An equipment pod hangs under an airship by two cross beams and must drop free on command. Positions are along the beam from its middle.

- Pod: a welded aluminium frame, whose two 20 mm square top tubes pass below the beam at ±290 mm and hang from it.
- Hangers: M8 bolts at ±350 mm come up from below. They part just under the head (16 mm across), and the shank must slip out of the beam. Above the beam, each 45 mm shank passes a 25 mm spacer of 20 mm diameter and enters a fixed nut.
- Parachute: M8 eye bolts with 40 mm shanks at ±260 mm, nuts below.
- Loads: 475 N down on each hanger; 1.2 kN up on each eye when the parachute opens.
- Room across the ship: 800 mm.
- -70 to +50 °C.
- Four a year.

The pod's frame is welded, so the beam is a weldable tube that joins it in the same way: 25 x 25 x 3 mm in 6063-T6, sawn to 750 mm and drilled.

At each hanger the lower wall has an 18 mm hole and the upper wall a 10 mm one. The bolt's head goes through the lower wall and bears on the upper, so the bolt doesn't squeeze the tube. The 10 mm hole leaves 1 mm all round the shank, and the beam slips off once the head has parted.

The eye bolts pass both walls in 8.5 mm holes, and their 40 mm shanks leave room for a nut. These holes are the weak section, with a modulus of 1,240 mm³. The hangers bend it with 475 N x 60 mm, or 23 MPa. The parachute gives 1,200 N x 30 mm, or 29 MPa.

CAD program (FreeCAD, mm):

```python
"""Hanger beam."""

import FreeCAD as App
import Part
from FreeCAD import Vector

KEEL_TUBE = 25
RAIL_Y = 350
BEAM_WALL, BEAM_L, BEAM_HOLES, BRIDLE_Y = 3, 750, (10, 18), 260  # a bolt has 1 mm of play to each side, in both walls
CLEAR = {3: 3.4, 4: 4.5, 5: 5.5, 6: 6.6, 8: 8.5, 12: 12.5, 20: 20.5}


def box_tube(side, wall, start, end, holes_z=()):
    """Square tube along x, with (x, diameter) holes through both walls."""
    inner = side - 2 * wall
    tube = Part.makeBox(end - start, side, side, Vector(start, -side / 2, -side / 2))
    tube = tube.cut(Part.makeBox(end - start, inner, inner, Vector(start, -inner / 2, -inner / 2)))
    for x, d in holes_z:
        tube = tube.cut(Part.makeCylinder(d / 2, 2 * side, Vector(x, 0, -side)))
    return tube


def make_hanger_beam():
    """Lies across the pod; it hangs by its ends from two hanger bolts, and takes two of the parachute's eye bolts."""
    beam = box_tube(KEEL_TUBE, BEAM_WALL, -BEAM_L / 2, BEAM_L / 2, holes_z=[(side * x, d) for side in (1, -1) for x, d in ((BRIDLE_Y, CLEAR[8]), (RAIL_Y, BEAM_HOLES[0]))])
    for x in (-RAIL_Y, RAIL_Y):  # a bolt's head goes through the lower wall, and bears on the upper
        beam = beam.cut(Part.makeCylinder(BEAM_HOLES[1] / 2, KEEL_TUBE, Vector(x, 0, -KEEL_TUBE)))
    return beam


result = make_hanger_beam()
Part.show(result)
```
